This is the body of a small electric gripper. Datum: centre of the base, x along jaw travel, z up.

- Gear motor: upright on the axis, 22 mm across, 38 long, front at z 57.5; 12 mm pilot, 1.5 high; three M2 threads on an 18 mm circle. It sheds about 1 W. It enters from below with an 11 mm pinion on its shaft, at z 60.1 to 64.5, and an encoder board under it, x -15.7 to 8, y ±9.7, z 11.3 to 12.5.
- Jaw plate: sits at z 60; M3 threads at (±22, ±7), 3 mm dowel holes at (±23.5, 0). It brings 90 N down.
- Control board: 31.4 x 30.4 mm, top at z 8.6, M2 studs at (±12.5, ±12.2). It enters from below, and a slightly sunk cover closes the base.
- Leads: loop beside the motor to x ±21, y ±8, z 31.
- Cable gland: M8 x 1, right end, z 9.
- Customer's mountings: M4 bolts along y at x ±15, z 38; M3 at (±24, ±13.75) and 3 mm pins at (19, -13.75), (-19, 13.75) in the base.
- Width up to 40 mm; dry indoor use; 800 a year.

One block has to hold the motor, shed its heat and tie every mounting together. I mill it from 6061-T6, 55 x 35 x 60 mm, and anodise it.

The motor hangs from a 2.5 mm deck left at the top. Its three screws are countersunk there, so the jaw plate lies flat. Above the lead bay, the 22.3 mm bore leaves 0.15 mm round the motor, a short path for heat.

A bay of 47 x 20 mm, 34 high, takes the lead loops. It stops below the M4 holes, which run through solid metal with 1.7 mm left to the motor bore. The end walls are 4 mm thick at the gland, enough for its thread.

The plate's screws go in from below: 6 mm access holes end at z 34.5, and M3 x 30 screws then reach 4.5 mm into the plate. A ledge at z 8.6 carries the board's threads, and a 2.6 mm recess takes the cover. The outside has shallow panels, 0.5 mm deep, with a chevron and a forked bar.

CAD program (build123d, mm):

```python
"""Housing."""

import math
from build123d import *

PITCH = {1.6: 0.35, 2: 0.4, 2.5: 0.45, 3: 0.5}  # ISO metric coarse
CLEARANCE = {1.6: 1.8, 2: 2.2, 2.5: 2.9, 3: 3.4}
SUNK_SEAT_D = 4.6
LEAD_IN = 0.3
EDGE_BREAK = 0.3
DOWEL_SUNK = 4.5
DOWEL_PRESS_D = 2.97
REAM_STOCK = 0.2
REAM_RUN_OUT = 0.7
HOUSING_W, HOUSING_D, HOUSING_H = 55, 35, 60
HOUSING_R = 1
PANEL_DEPTH = 0.5
PANEL_W = 40  # the rear face repeats the front, and the left end the right
UPPER_PANEL_Z, UPPER_PANEL_R = 42, 2
LOWER_PANEL_Z, LOWER_PANEL_H, LOWER_PANEL_R = 12.5, 21.5, 1.2
END_PANEL_W, END_PANEL_Z, END_PANEL_H, END_PANEL_R = 22, 18, 36, 3
CHEVRON_Z, CHEVRON_ARM, CHEVRON_BAR, CHEVRON_ANGLE, CHEVRON_R = 48.5, 14.5, 5.5, 45, 2.5
FORK_Z, FORK_L, FORK_BAR, FORK_HEAD = 20.3, 29.5, 5, 11.2
FORK_HEAD_L, FORK_NECK_L, FORK_MOUTH_L, FORK_R, FORK_END_R = 8.5, 3, 7.5, 1.4, 2.4
CROSS_HOLE_D, CROSS_HOLE_PITCH, CROSS_HOLE_Z = 4.3, 30, 38  # for M4 bolts, ISO 273 fine
CABLE_Z = 9
BAY_L, BAY_W, BAY_H, BAY_R = 47, 20, 34, 5.5  # room for the leads' loops
BOARD_BAY_L, BOARD_BAY_W, BOARD_BAY_R = 32, 31, 3.5
RECESS_L, RECESS_W, RECESS_DEPTH, RECESS_NOSE_R = 51, 21, 2.6, 1.2  # for the cover
RELIEF_L, RELIEF_DEPTH = 19, 2.6  # room for the board's upper parts, between its four seats
MOTOR_BORE_D, MOTOR_BORE_LEAD, DECK_T = 22.3, 0.5, 2.5  # deck and close bore take the motor's heat
BASE_THREAD_DEPTH, BASE_PIN_D, BASE_PIN_DEPTH = 6, 3, 5  # M3 and 3 H7 for the robot's adapter
BASE_THREAD_X, BASE_PIN_X, BASE_HOLE_Y = 24, 19, 13.75
TIE_X = 22
TIE_Y = 7
TIE_SINK_D, TIE_SINK = 6, 34.5
PLATE_DOWEL_X = 23.5
PILOT_D = 12
MOTOR_PCD = 18
COVER_T = 2
COVER_SUNK = 0.4
SPACER_L = 5
BOARD_T = 1.2
BOARD_HOLE_X = 12.5
BOARD_HOLE_Y = 12.2
LEDGE_THREAD_DEPTH = 4.6
GLAND_THREAD_D = 8
MOTOR_FACE_Z = HOUSING_H - DECK_T
BOARD_Z = COVER_SUNK + COVER_T + SPACER_L
LEDGE_Z = BOARD_Z + BOARD_T
END_WALL_T = (HOUSING_W - BAY_L) / 2


def four(x, y):
    return [(x, y), (-x, y), (-x, -y), (x, -y)]


def opposed(*points):
    return [*points, *((-x, -y) for x, y in points)]


BASE_THREADS = four(BASE_THREAD_X, BASE_HOLE_Y)
BASE_PINS = opposed((BASE_PIN_X, -BASE_HOLE_Y))
BOARD_HOLES = four(BOARD_HOLE_X, BOARD_HOLE_Y)
TIE_HOLES = four(TIE_X, TIE_Y)
PLATE_DOWELS = opposed((PLATE_DOWEL_X, 0))
CROSS_HOLES = [(side * CROSS_HOLE_PITCH / 2, CROSS_HOLE_Z) for side in (-1, 1)]
MOTOR_SCREWS = [(MOTOR_PCD / 2 * math.cos(math.radians(a)), MOTOR_PCD / 2 * math.sin(math.radians(a))) for a in (0, 120, 240)]
FRONT = Plane((0, -HOUSING_D / 2, 0), x_dir=(1, 0, 0), z_dir=(0, -1, 0))
REAR = Plane((0, HOUSING_D / 2, 0), x_dir=(-1, 0, 0), z_dir=(0, 1, 0))
RIGHT = Plane((HOUSING_W / 2, 0, 0), x_dir=(0, 1, 0), z_dir=(1, 0, 0))
LEFT = Plane((-HOUSING_W / 2, 0, 0), x_dir=(0, -1, 0), z_dir=(-1, 0, 0))
UP = (Align.CENTER, Align.CENTER, Align.MIN)
DOWN = (Align.CENTER, Align.CENTER, Align.MAX)


def from_above(points, z):
    return [Location((x, y, z)) for x, y in points]


def from_below(points, z):
    return [Location((x, y, z), (180, 0, 0)) for x, y in points]


def drilled(d, depth, lead=LEAD_IN):
    """A hole with a lead-in, at each current location."""
    CounterSinkHole(d / 2, d / 2 + lead, depth, 90)


def tapped(d, depth):
    """A blind thread over its deeper core hole."""
    drilled(d, depth, PITCH[d] / 2)
    Cylinder((d - PITCH[d]) / 2, depth + 2 * PITCH[d], align=DOWN, mode=Mode.SUBTRACT)


def pilot_d(d):
    return round(d - REAM_STOCK, 1)


def reamed(d, depth):
    """A blind pin seat over its deeper pilot hole."""
    drilled(d, depth)
    Cylinder(pilot_d(d) / 2, depth + REAM_RUN_OUT, align=DOWN, mode=Mode.SUBTRACT)


def rounded_outline(corners):
    """A sketch through (x, y, corner radius)."""
    with BuildSketch() as outline:
        with BuildLine():
            Polyline(*[(x, y) for x, y, _ in corners], close=True)
        make_face()
        for x, y, r in corners:
            if r:
                fillet(outline.vertices().sort_by_distance((x, y, 0))[0], r)
    return outline.sketch


def rounded_rectangle(w, h, r, centre=(0, 0)):
    with BuildSketch() as outline:
        with Locations(centre):
            RectangleRounded(w, h, r)
    return outline.sketch


def housing_outline():
    return rounded_rectangle(HOUSING_W, HOUSING_D, HOUSING_R)


def lead_bay():
    return rounded_rectangle(BAY_L, BAY_W, BAY_R)


def board_bay():
    return rounded_rectangle(BOARD_BAY_L, BOARD_BAY_W, BOARD_BAY_R)


def cover_recess(inset=0):
    """Cross-shaped, over both bays and the tie screws."""
    quarter = [(RECESS_L / 2 - inset, RECESS_W / 2 - inset, BOARD_BAY_R - inset),
               (BOARD_BAY_L / 2 - inset, RECESS_W / 2 - inset, RECESS_NOSE_R + inset),
               (BOARD_BAY_L / 2 - inset, BOARD_BAY_W / 2 - inset, BOARD_BAY_R - inset)]
    half = quarter + [(-x, y, r) for x, y, r in reversed(quarter)]
    return rounded_outline(half + [(-x, -y, r) for x, y, r in half])


def board_relief():
    return rounded_rectangle(RELIEF_L, BOARD_BAY_W, BOARD_BAY_R)


def upper_panel():
    """Open at the top, with a chevron left standing."""
    high = HOUSING_H - UPPER_PANEL_Z + 2 * UPPER_PANEL_R
    c, s, half = math.cos(math.radians(CHEVRON_ANGLE)), math.sin(math.radians(CHEVRON_ANGLE)), CHEVRON_BAR / 2
    arm = [(CHEVRON_ARM * c + side * half * s, CHEVRON_Z + CHEVRON_ARM * s - side * half * c, CHEVRON_R) for side in (1, -1)]
    chevron = [(0, CHEVRON_Z - half / c, CHEVRON_R), *arm, (0, CHEVRON_Z + half / c, CHEVRON_R), *((-x, z, r) for x, z, r in reversed(arm))]
    with BuildSketch() as panel:
        add(rounded_rectangle(PANEL_W, high, UPPER_PANEL_R, (0, UPPER_PANEL_Z + high / 2)))
        add(rounded_outline(chevron), mode=Mode.SUBTRACT)
    return panel.sketch


def lower_panel():
    """With a forked bar left standing."""
    tip = -FORK_L / 2
    half = [(FORK_L / 2, FORK_BAR / 2, FORK_END_R), (tip + FORK_HEAD_L + FORK_NECK_L, FORK_BAR / 2, FORK_R),
            (tip + FORK_HEAD_L, FORK_HEAD / 2, FORK_R), (tip, FORK_HEAD / 2, FORK_R), (tip, FORK_BAR / 2, FORK_R),
            (tip + FORK_MOUTH_L, FORK_BAR / 2, FORK_END_R)]
    fork = [(x, FORK_Z + z, r) for x, z, r in half] + [(x, FORK_Z - z, r) for x, z, r in reversed(half)]
    with BuildSketch() as panel:
        add(rounded_rectangle(PANEL_W, LOWER_PANEL_H, LOWER_PANEL_R, (0, LOWER_PANEL_Z + LOWER_PANEL_H / 2)))
        add(rounded_outline(fork), mode=Mode.SUBTRACT)
    return panel.sketch


def end_panel():
    return rounded_rectangle(END_PANEL_W, END_PANEL_H, END_PANEL_R, (0, END_PANEL_Z + END_PANEL_H / 2))


with BuildPart() as housing:
    extrude(housing_outline(), amount=HOUSING_H)
    chamfer(housing.edges().group_by(Axis.Z)[0], EDGE_BREAK)
    # Cover's recess, bays and motor bore
    extrude(cover_recess(), amount=RECESS_DEPTH, dir=(0, 0, 1), mode=Mode.SUBTRACT)
    chamfer(housing.faces().sort_by(Axis.Z)[0].inner_wires()[0].edges(), LEAD_IN)
    extrude(board_bay(), amount=LEDGE_Z, mode=Mode.SUBTRACT)
    extrude(board_relief(), amount=LEDGE_Z + RELIEF_DEPTH, mode=Mode.SUBTRACT)
    extrude(lead_bay(), amount=BAY_H, mode=Mode.SUBTRACT)
    with Locations(*from_below([(0, 0)], LEDGE_Z + RELIEF_DEPTH)):
        drilled(MOTOR_BORE_D, MOTOR_FACE_Z - LEDGE_Z - RELIEF_DEPTH, MOTOR_BORE_LEAD)
    # The deck: H7 bore for the gearhead's pilot, and its three screws
    with Locations(*from_below([(0, 0)], MOTOR_FACE_Z)):
        drilled(PILOT_D, DECK_T)
    with Locations(*from_above(MOTOR_SCREWS, HOUSING_H)):
        CounterSinkHole(CLEARANCE[2] / 2, SUNK_SEAT_D / 2, DECK_T, 90)
    # Recessed panels
    for face in (FRONT, REAR):
        for panel in (upper_panel(), lower_panel()):
            extrude(face * panel, amount=PANEL_DEPTH, dir=-face.z_dir, mode=Mode.SUBTRACT)
    for face in (RIGHT, LEFT):
        extrude(face * end_panel(), amount=-PANEL_DEPTH, mode=Mode.SUBTRACT)
    # Mounting holes on either side of the gearhead, and the gland's thread
    with Locations(FRONT):
        with Locations(*CROSS_HOLES):
            Hole(CROSS_HOLE_D / 2)
    with Locations(RIGHT * Pos(0, CABLE_Z)):
        drilled(GLAND_THREAD_D, END_WALL_T + 1)
    # Threads and pin seats in the base and the ledge
    with Locations(*from_below(BASE_THREADS, 0)):
        tapped(3, BASE_THREAD_DEPTH)
    with Locations(*from_below(BASE_PINS, 0)):
        reamed(BASE_PIN_D, BASE_PIN_DEPTH)
    with Locations(*from_below(BOARD_HOLES, LEDGE_Z)):
        tapped(2, LEDGE_THREAD_DEPTH)
    # Tie screws and dowels of the top plate
    with Locations(*from_above(TIE_HOLES, HOUSING_H)):
        drilled(CLEARANCE[3], HOUSING_H - TIE_SINK)
    with Locations(*TIE_HOLES):
        Cylinder(TIE_SINK_D / 2, TIE_SINK, align=UP, mode=Mode.SUBTRACT)
    with Locations(*from_above(PLATE_DOWELS, HOUSING_H)):
        reamed(DOWEL_PRESS_D, DOWEL_SUNK)

result = housing.part
```
